This part carries six guitar strings and passes their vibration to a thin cone through a wooden disc. Any weight in it has to be shaken by the strings.

The disc is maple, 60 mm across, with a slot 3.05 mm wide and 4.5 mm deep right across it. Take the slot's floor and middle as datum. At the front face, the string centres must lie at these heights, bass to treble: 15.5, 16.0, 16.1, 15.9, 15.4 and 14.5 mm. They are 11.44 mm apart, spread evenly about the middle. Diameters are 1.42, 1.14, 0.89, 0.66, 0.43 and 0.33 mm.

The slot lies 3° off square to the strings, its bass end nearer the tail. Behind the part the strings fall toward the tail by up to 5°. They must sound from the front face, without buzzing or sliding sideways. Together they press down with up to 120 N. A cover leaves an opening 71 mm long around the part. Quantity: 300 a year.

Weight decides the material. In maple the saddle weighs about 2 g; in brass it would weigh some twelve times as much. The 120 N is no difficulty, since over 3 × 60 mm of slot floor it gives only 0.7 MPa.

The blank is sawn from strip, 3 mm thick for the 3.05 mm slot, which leaves room for glue. It is 64 mm long, so there is wood outside the outer strings and 3.5 mm free at each end of the cover's opening.

One 406 mm radius, with its centre moved 7 mm toward the bass, passes through all six string heights, so the crown is a single cut. Each string lies half deep in a 60° notch, which centres any diameter.

Crown and notches fall 8° toward the tail. That is steeper than the strings' 5°, so that each string touches only at the front edge and its sounding length is definite. Both also run 3° toward the bass as they go back, in line with the strings. In notches square to the saddle, a string would shift 0.16 mm sideways by the back face. It rises 0.16 mm in its notch there, but the 60° walls would ask for 0.27 mm, so it would rub on one side.

The part in CadQuery (millimetres):

```python
"""Saddle. Crown and notches run back in line with the strings, but fall more steeply toward the tail.

The slot's floor lies at z = 2.3 and the front face at x = 0; the tail is toward -x and the bass toward +y.
"""

from math import pi, radians, sqrt, tan
import cadquery as cq

GAUGES = [1.42, 1.14, 0.89, 0.66, 0.43, 0.33]
SADDLE_SPAN = 57.2
LEDGE_Z = -28
CONE_T = 0.3
CONE_H = 26
BISCUIT_H = 8.5
SADDLE_T, SADDLE_L, SADDLE_Z, SADDLE_BIAS = 3, 64, 18.4, 7  # its crown lies toward the bass, and sinks 0.5 with the cone when strung
SADDLE_SEAT = 4.5
SADDLE_FALL = 8
SADDLE_SLANT = 3  # how far the saddle lies off square to the strings
BISCUIT_Z = LEDGE_Z + CONE_H + CONE_T
SADDLE_FOOT = BISCUIT_Z + BISCUIT_H - SADDLE_SEAT
BOARD_R = 406


def sag(y):
    """How far the crown's radius falls away at y from its highest point."""
    return BOARD_R - sqrt(BOARD_R**2 - y**2)


def saddle_strings():
    """Each string's middle (y, z) where it leaves the saddle: it lies half deep in its notch."""
    return [(y, SADDLE_Z - sag(y - SADDLE_BIAS)) for y in (SADDLE_SPAN * (0.5 - n / 5) for n in range(6))]


def notched_crown(width, foot, crown, bias, strings):
    """The saddle's front face, with a 60 degree notch that centres each string."""
    face = (
        cq.Sketch()
        .push([(bias, crown - BOARD_R)])
        .circle(BOARD_R)
        .reset()
        .push([(0, crown)])
        .rect(width, 2 * (crown - foot), mode="i")
        .reset()
    )
    for (y, z), d in zip(strings, GAUGES):
        tip = (y, z - d)
        face = face.polygon(
            [tip, (y + 3 * tan(pi / 6), z - d + 3), (y - 3 * tan(pi / 6), z - d + 3), tip], mode="s"
        )
    return face.faces().val()


crown_face = notched_crown(SADDLE_L + 2, SADDLE_FOOT, SADDLE_Z, SADDLE_BIAS, saddle_strings())  # overlong: the blank trims its ends square
saddle = cq.Workplane(
    obj=cq.Solid.extrudeLinear(
        crown_face.moved(cq.Plane.named("YZ").location),
        cq.Vector(-SADDLE_T, SADDLE_T * tan(radians(SADDLE_SLANT)), -SADDLE_T * tan(radians(SADDLE_FALL))),
    )
)
blank = cq.Workplane("XY", origin=(0, 0, SADDLE_FOOT)).rect(4 * SADDLE_T, SADDLE_L).extrude(SADDLE_Z)

result = saddle.intersect(blank)
```
